- A bent rectangular tube forms the top of a robot's frame. Each of its two legs is held to an upright by two M5 x 12 screws, and the tube's 1.5 mm wall is too thin to hold a thread. This part gives the screws their hold inside the leg.
- Datum: the open end of the leg. The screw holes lie 15 and 38 mm from it, on the centre line of the wide wall.
- Inside, the leg is 17 mm wide and 12 mm deep in the screws' direction. It is straight for 118 mm.
- The screws clamp 4 mm of metal, so 8 mm of each reaches into the tube.
- Load for each screw: 330 N across it, when crews lift the robot by its top with a jerk, and 500 N pull from sideways pushes.
- Once the tube is closed up, nobody can reach in to line the part up.
- 400 a year.

Two loose nuts would turn and drop in a closed tube, so one bar carries both threads. It is sawn from 8 x 12 mm flat 6061 bar and tapped in a jig; there is nothing else to machine.

The 8 mm thickness uses the whole reach of the screws, 1.6 times their diameter, and 500 N is a small load for that length of thread. It leaves 4 mm of the tube's depth free. The 12 mm width leaves 2.5 mm to the tube's wall on each side, clear of its inner corners.

The bar is 53 mm long, with holes 23 mm apart and 15 mm from both ends. Pushed in until it is flush with the tube's end, it has its threads level with the holes along the tube without measuring, whichever end goes in first. Across the tube it can still lie 2.5 mm off, and the tube's 5.5 mm holes give an M5 screw only 0.25 mm each way. So two of the M5 x 12 screws, run in through these holes, hold the bar in line and against the wall while the glue sets. The glue is kept clear of the holes, and the screws come out again before the tube goes to the uprights.

CAD program (build123d, mm):

```python
"""Nut bar. Lies in each leg of the crown beam, whose wall is too thin for a thread; flush with the leg's end, its holes are in line along the leg.

The origin is the bar's middle, 26.5 mm in from the leg's open end; y runs along the leg and x along the screws.
BEAM_ROWS (the screws) and BEAM_SPAN (first the leg's open end) are measured along the robot's upright.
"""

from build123d import *

NUT_BAR = (8, 12)
BEAM_ROWS = (1095, 1118)
BEAM_SPAN = (1080, 1266)


def patch(plane, x0, x1, y0, y1, r=0):
    """A rectangle by its edges, with round corners."""
    with BuildSketch(plane) as s:
        with Locations(((x0 + x1) / 2, (y0 + y1) / 2)):
            Rectangle(abs(x1 - x0), abs(y1 - y0))
        if r:
            fillet(s.vertices(), r)
    return s.sketch


def discs(plane, spots, d):
    with BuildSketch(plane) as s:
        with Locations(*spots):
            Circle(d / 2)
    return s.sketch


def block(plane, size, at=(0, 0), r=0):
    """A rectangle by its size and middle."""
    return patch(plane, at[0] - size[0] / 2, at[0] + size[0] / 2, at[1] - size[1] / 2, at[1] + size[1] / 2, r)


NUT_BAR_HOLES = [(row - sum(BEAM_ROWS) / 2, 0) for row in BEAM_ROWS]

(thick, wide), long = NUT_BAR, sum(BEAM_ROWS) - 2 * BEAM_SPAN[0]
with BuildPart() as p:
    extrude(block(Plane.YZ, (long, wide)), thick / 2, both=True)
    extrude(discs(Plane.YZ, NUT_BAR_HOLES, 5), thick, both=True, mode=Mode.SUBTRACT)

result = p.part
```
